Wanted: the last small gear in the drive that swings a robot's wrist, made in one with the shaft that carries the wheel driving it.

Measure from the shaft's inner end. The driving wheel has a 22 mm bore with a 3 mm keyway and occupies 0 to 8.5 mm; it goes on from that end. The driven gear has 67 teeth of module 1.25, 20° pressure angle and a profile shift of -0.2, and its face runs from 9.5 to 20.5 mm. The ratio is 3.35, at a nominal centre distance of 54.375 mm.

The shaft spins on a standing 10 mm pin in two drawn-cup needle bearings, 14 mm outside and 10 mm long, which take their size from their seat. Its thrust washers stand 20.7 mm apart. Torque peaks at 17.3 N m and reverses constantly, in oil. The shop cannot grind teeth. 1,500 a year.

67 / 3.35 gives 20 teeth. A shift of +0.2 balances the large gear's -0.2, so the centre distance stays nominal while the small gear's teeth grow thicker at the root. The blank is turned from 16MnCr5, hobbed and case hardened; the teeth can be lapped with their mate, and only seat and bore are ground.

The teeth are 12 mm long, 1 mm more than the mating face. Their root circle of 22.4 mm lies above the wheel's 22.04 mm seat, so the hob runs out freely.

Reversing torque would hammer a key loose, so the press fit carries it. Even at 0.02 mm of interference, about 50 MPa on the seat holds over 30 N m against 17.3. The short key is a back-up; 2.2 mm of wall remains under its seat.

The bore is 14 mm with an N6 fit right through. At the drawn 0.04 mm of interference, the pressed-on wheel closes it by about 0.02 mm, twice the 0.011 mm that N6 allows. So the bore is honed back to size after the wheel is on and before the needle bearings go in. At 20.5 mm long, the shaft takes both needle bearings, each sunk 0.2 mm, and keeps 0.2 mm of end play.

CAD program (build123d, mm):

```python
"""Pinion shaft. Its inner end lies at z = 46, and z runs from there toward the teeth."""

import math
from build123d import *

EDGE = 0.5  # lead-in on turned edges and bores
TIGHT = 0.01
PRESS = 0.04


def polar(radius, angle):
    return radius * math.cos(math.radians(angle)), radius * math.sin(math.radians(angle))


NEEDLE_BEARING_OD = 14
THRUST_WASHER = (10.2, 22, 0.5)
WHEEL_KEY = (3, 6, 1.8, 1.4, 22)
PINION = (1.25, 20, 0.2)
BACKLASH, PRESSURE_ANGLE = 0.04, 20


def tip_d(gear):
    return gear[0] * (gear[1] + 2 + 2 * gear[2])


PINION_PAD = 45.5
RIM_TO = 66.5
WHEEL_FROM, WHEEL_TO = PINION_PAD + THRUST_WASHER[2], 54.5
PINION_SHAFT, PINION_BORE = (WHEEL_FROM, (WHEEL_KEY[4] + PRESS, WHEEL_TO), (tip_d(PINION), RIM_TO)), (WHEEL_FROM, (NEEDLE_BEARING_OD - TIGHT, RIM_TO, 0.3))
WHEEL_KEY_AT = (WHEEL_FROM + WHEEL_TO) / 2 - 0.25


def polygon(corners, plane=Plane.XZ):
    """A polygon through (u, v) or (u, v, corner radius)."""
    with BuildSketch(plane) as sketch:
        with BuildLine():
            Polyline(*[corner[:2] for corner in corners], close=True)
        make_face()
        for u, v, *radius in corners:
            if radius:
                fillet(sketch.vertices().sort_by_distance((u, v, 0))[0], radius[0])
    return sketch.sketch


def contour(steps, way=1):
    """Points (radius, level) along a stepped shaft (way 1) or bore (way -1), with a lead-in on each standing edge."""
    level, *steps = steps
    radii = [None] + [step[0] / 2 for step in steps] + [None]
    points = []
    for k, (d, end, *own) in enumerate(steps):
        rises = [1 if other is None else way * (d / 2 - other) for other in (radii[k], radii[k + 2])]
        low, high = [min(*own, EDGE, rise / 2, (end - level) / 2) if rise > 0.2 else 0 for rise in rises]
        points += [(d / 2 - way * low, level), (d / 2, level + low), (d / 2, end - high), (d / 2 - way * high, end)]
        level = end
    return [p for p, q in zip(points, points[1:] + [(0, math.inf)]) if math.dist(p, q) > 1e-6]


def half_section(outside, inside=None):
    """The closed half section of a turned piece. A bore that stops short of the far end is blind, with a square floor."""
    skin = outside if isinstance(outside, list) else contour(outside)
    if inside is None:
        return skin + [(0, skin[-1][1]), (0, skin[0][1])]
    bore = contour(inside, -1)
    if bore[-1][1] < skin[-1][1]:
        bore[-2:] = [(inside[-1][0] / 2, bore[-1][1]), (0, bore[-1][1]), (0, skin[-1][1])]
    return skin + bore[::-1]


def turned(outside, inside=None):
    return polygon(half_section(outside, inside))


def involute(pitch_r, thickness, radius):
    """Half the angle, in degrees, that a tooth takes up at a radius."""
    base = pitch_r * math.cos(math.radians(PRESSURE_ANGLE))
    at_pitch, here = math.acos(base / pitch_r), math.acos(min(base / radius, 1))
    return math.degrees(thickness / 2 / pitch_r + math.tan(at_pitch) - at_pitch - math.tan(here) + here)


def gap_flank(pitch_r, teeth, thickness, root, top):
    """One flank of the tooth gap on +x, from the root up."""
    foot = max(root + 0.1, pitch_r * math.cos(math.radians(PRESSURE_ANGLE)))
    return [polar(r, 180 / teeth - involute(pitch_r, thickness, r)) for r in [root] + [foot + (top - foot) * (k / 6) ** 1.5 for k in range(7)]]


def tooth_gap(flank, plane=Plane.XY):
    with BuildSketch(plane) as sketch:
        with BuildLine():
            for side in (1, -1):
                points = [(u, side * v) for u, v in flank]
                Line(*points[:2])
                Spline(*points[1:])
                Line(points[-1], (sum(flank[-1]), 0))
            Line(flank[0], points[0])
        make_face()
    return sketch.sketch


def spur_gaps(gear, level):
    """All gaps of a spur gear with a tooth on +x."""
    module, teeth, shift = gear
    thickness = module * (math.pi / 2 + 2 * shift * math.tan(math.radians(PRESSURE_ANGLE))) - BACKLASH
    gap = tooth_gap(gap_flank(module * teeth / 2, teeth, thickness, tip_d(gear) / 2 - 2.25 * module, tip_d(gear) / 2 + 0.2 * module))
    with BuildSketch(Plane.XY.offset(level)) as sketch:
        with Locations(*[Rot(0, 0, 360 * (k + 0.5) / teeth) for k in range(teeth)]):
            add(gap)
    return sketch.sketch


def keyseat(key, level):
    """The outline of a round-ended key on the floor of its seat, which opens toward +x."""
    with BuildSketch(Plane((key[4] / 2 - key[2], 0, level), (0, 0, 1), (1, 0, 0))) as sketch:
        SlotOverall(key[1], key[0])
    return sketch.sketch


with BuildPart() as shaft:
    revolve(turned(PINION_SHAFT, PINION_BORE), Axis.Z)
    extrude(spur_gaps(PINION, WHEEL_TO), RIM_TO - WHEEL_TO, mode=Mode.SUBTRACT)
    extrude(keyseat(WHEEL_KEY, WHEEL_KEY_AT), WHEEL_KEY[0], mode=Mode.SUBTRACT)

result = shaft.part
```
